- Where finger and thumb hold a wet, sharp blade of an electric knife to push it into the body or draw it out.
- Datum: x from the plane between the two blades, outward; y from the body's nose, forward negative; z from the worktop.
- The blade's outer face lies at x 0.85 up to y -37, then steps out to x 3.9 by y -32. There it is 16 deep, z 21.6 to 37.6, and 0.8 thick.
- Two holes in it at y -28.6: Ø2.7 at z 25.5, and 2.7 x 3.1 upright at z 33.5.
- Behind the blade, anything fixed must stay outside x 1.5, clear of the other blade's fittings.
- The teeth start at y -50.5; the top of the blade is at z 40.
- The blade strokes 3.5 each way. Keep 15 from the nose, so that no finger is pinched.
- Hot washing; no traps that need tools to clean; food nearby.
- 100,000 a year.

Polypropylene stands hot water and detergent, and is soft enough to stake, so the grip needs no screws or glue.

- It is a shield 26 mm long, at its middle deeper than the blade, and it ends where the teeth begin. Its inner face lies on the blade at x 0.85, and a channel, open to the rear, lets the stepped-out tang through.
- The outside rises at 12° toward the body, to 10.3 mm from the middle plane. Fingers press against that rise when they push the blade in.
- The rear edge is at y -24.5, so 21 mm stay free of the nose at the end of the stroke.
- Apart from that channel it is solid down to the blade. Cored out to 1.5 mm walls, it would hold a dirt trap, which the brief forbids: juice would run in above and below the tang through gaps under 3 mm wide, and collect in a space about 5 mm deep behind the blade, where no cloth or finger reaches.
- The channel is 16.2 mm high and follows the tang's step. It leaves 0.1 mm at the tang's edges and 0.3 mm at the step, room for no more than a film. A cloth reaches the rest once the blades are parted.
- On the channel's floor, at x 3.9, stand two Ø2.5 studs, moulded about 3 mm long. Staking fills each hole and forms a Ø4 head 0.8 mm thick, ending at x 2.3.
- The round hole places the grip; the slotted one takes the scatter of the stud distance.
- The grip is up to about 9 mm thick, so it cools slowly, and its polypropylene gets a foaming agent, safe for food, against sink marks.

The model, in CadQuery:

```python
"""Left grip, drawn as staked and lying flat: its x is the brief's y, its y the brief's z, its z the brief's x."""

import math
import cadquery as cq

DRAFT = 0.6
BLADE_T = 0.8
BLADE_GAP = 0.05
BLADE_EDGE = 21.6
NECK_TOP = 37.6
TANG_X = 3.5
GRIP_OUTLINE = [(-54.5, 29.5), (-38.5, 42.2), (-24.5, 40.8), (-24.5, 18.2), (-38.5, 16.8)]
GRIP_THICK, GRIP_SLOPE = 10.3, 12
STEP_Y, STEP_ANGLE = -33.3, 35  # the channel's step: where it meets the floor, and its rise; 0.3 clear of the tang
STUDS, STUD_HOLE_D, STUD_HEAD_D, STUD_HEAD_L = [(-28.6, 25.5), (-28.6, 33.5)], 2.7, 4, 0.8


def tan(degrees):
    return math.tan(math.radians(degrees))


def rib(x, y, tip, root, w, l, draft=DRAFT):
    """A rib or pocket along z, w by l at its tip and drafted toward its root."""
    grow = 2 * abs(root - tip) * tan(draft)
    return (
        cq.Workplane("XY", origin=(x, y, tip))
        .rect(w, l)
        .workplane(offset=root - tip)
        .rect(w + grow, l + grow)
        .loft(ruled=True)
    )


def tang_room():
    """The channel for the tang, open to the rear, which follows the tang's step."""
    floor = TANG_X + BLADE_T / 2
    channel = rib(GRIP_OUTLINE[2][0], (BLADE_EDGE + NECK_TOP) / 2, floor, 0, 30, NECK_TOP - BLADE_EDGE + 0.2)
    step = cq.Plane(
        origin=(STEP_Y, 0, floor),
        xDir=(1, 0, tan(STEP_ANGLE)),
        normal=(-tan(STEP_ANGLE), 0, 1),
    )
    return channel.cut(cq.Workplane(step).rect(200, 200).extrude(50))


rim, seat, rear = BLADE_GAP + BLADE_T, TANG_X + BLADE_T / 2, GRIP_OUTLINE[2][0]


def shield():
    points = [cq.Vector(x, y, rim) for x, y in reversed(GRIP_OUTLINE)]
    face = cq.Face.makeFromWires(cq.Wire.makePolygon(points, close=True))
    for (x, y), radius in zip(GRIP_OUTLINE, (7, 11, 4.5, 4.5, 11)):
        corner = min(face.Vertices(), key=lambda v: math.hypot(v.X - x, v.Y - y))
        face = face.fillet2D(radius, [corner])
    outline = face.outerWire()
    body = cq.Workplane("XY", origin=(0, 0, rim)).add(outline).toPending().extrude(GRIP_THICK, taper=2)

    slope = cq.Plane(
        origin=(rear, 0, GRIP_THICK),
        xDir=(1, 0, tan(GRIP_SLOPE)),
        normal=(-tan(GRIP_SLOPE), 0, 1),
    )
    body = body.cut(cq.Workplane(slope).rect(200, 200).extrude(50))
    return body.faces(">Z").edges().fillet(1.4)


studs = (
    cq.Workplane("XY", origin=(0, 0, seat))
    .pushPoints(STUDS)
    .circle(STUD_HOLE_D / 2 - 0.02)
    .extrude(-BLADE_T)
)
heads = (
    cq.Workplane("XY", origin=(0, 0, seat - BLADE_T))
    .pushPoints(STUDS)
    .circle(STUD_HEAD_D / 2)
    .extrude(-STUD_HEAD_L)
)

result = shield().cut(tang_room()).union(studs).union(heads)
```
